- Swinging jaw of a small gripper. It must press a rod at two places, about equally hard, though it is driven at one side only.
- Datum: pivot axis x, with x = 0 at the gripper's middle.
- Driven side: a gear, 22 mm outside, lies at x = 24.5 to 28.5. It takes two M2.5 screws, 5.5 mm each side of the pivot.
- Free side: a bush of 4.94 mm diameter at x = −24 to −31.8.
- The gripper's body and servo fill x = ±24 down to 10 mm below the pivot. Toward the side where the jaw opens, they reach 19.2 mm from the pivot, and the jaw must clear them in its whole swing.
- The finger tips fit over bars of 7 mm (along x) by 8 mm. The rod's centre lies 37 mm below the pivot, and the bars end 2 mm lower.
- Force at servo stall: 43 N in all, in the swinging direction. Swing: 55 degrees.
- Four a year.

Both fingers must press alike while only one is driven, so stiffness decides. I join them by a bridge 5.5 mm high and 8 mm deep, starting 22.5 mm below the pivot, clear of the servo. Carrying 32 N across 49 mm, the bridge itself bends about 0.08 mm as an aluminium cantilever.

The whole jaw is one flat outline, laser-cut from 8 mm plate. Milling then thins the driven finger to 3 mm beside the gear, so that the gear lies within the finger's 7 mm. At the lower gear screw the stall load gives 43 × 31.5 / 30.8 = 44 MPa in bending. The far finger also twists this thin part, so the jaw is to be tested at stall.

The gear's two 2.7 mm holes and the bush's 5.1 mm hole are drilled across in a jig, so both pivots line up.

CAD program (CadQuery, mm):

```python
"""Drive jaw. The idle jaw has the same shape. The right finger is screwed to the gear, and the bridge is stiff enough to press the left one nearly as hard. The plate lies on z = 0, so the pivot runs along x at z = 4."""

import cadquery as cq

JAW_IN = 24.5
JAW_T = 7
JAW_W = 8
FINGER_L = 37
BRIDGE = (22.5, 28)
GEAR_SEAT = 14.5
SEAT_CORNER = 3
GEAR_W = 4
HORN_CIRCLE = 11
BUSH_D = 5
ALONG_X = "YZ"  # spots are (y, z)

GEAR_CLEAR = 2.7


def jaw_outline():
    """Two fingers on a bridge, drawn flat: the pivot is the x axis, and the fingers hang along -y."""
    out, tip, (top, under) = JAW_IN + JAW_T, -FINGER_L - 2, BRIDGE
    return cq.Workplane("XY").polyline([
        (out, 9), (JAW_IN, 9), (JAW_IN, -top), (-JAW_IN, -top),
        (-JAW_IN, 6), (-out, 6), (-out, tip), (-JAW_IN, tip),
        (-JAW_IN, -under), (JAW_IN, -under), (JAW_IN, tip), (out, tip),
    ]).close()


out, middle, seat = JAW_IN + JAW_T, JAW_W / 2, JAW_IN + GEAR_W

gear_seat = (
    cq.Workplane("XY")
    .center(seat - 5, 0)
    .rect(10, 2 * GEAR_SEAT)
    .extrude(JAW_W)
    .edges("|Z")
    .fillet(SEAT_CORNER)
)
bush_bore = (
    cq.Workplane(ALONG_X, origin=(-out, 0, 0))
    .pushPoints([(0, middle)])
    .circle((BUSH_D + 0.1) / 2)
    .extrude(JAW_T)
)
gear_holes = (
    cq.Workplane(ALONG_X, origin=(seat, 0, 0))
    .pushPoints([(HORN_CIRCLE / 2, middle), (-HORN_CIRCLE / 2, middle)])
    .circle(GEAR_CLEAR / 2)
    .extrude(out - seat)
)

result = (
    jaw_outline()
    .extrude(JAW_W)
    .edges("|Z")
    .fillet(0.8)
    .cut(gear_seat)
    .cut(bush_bore)
    .cut(gear_holes)
)
```
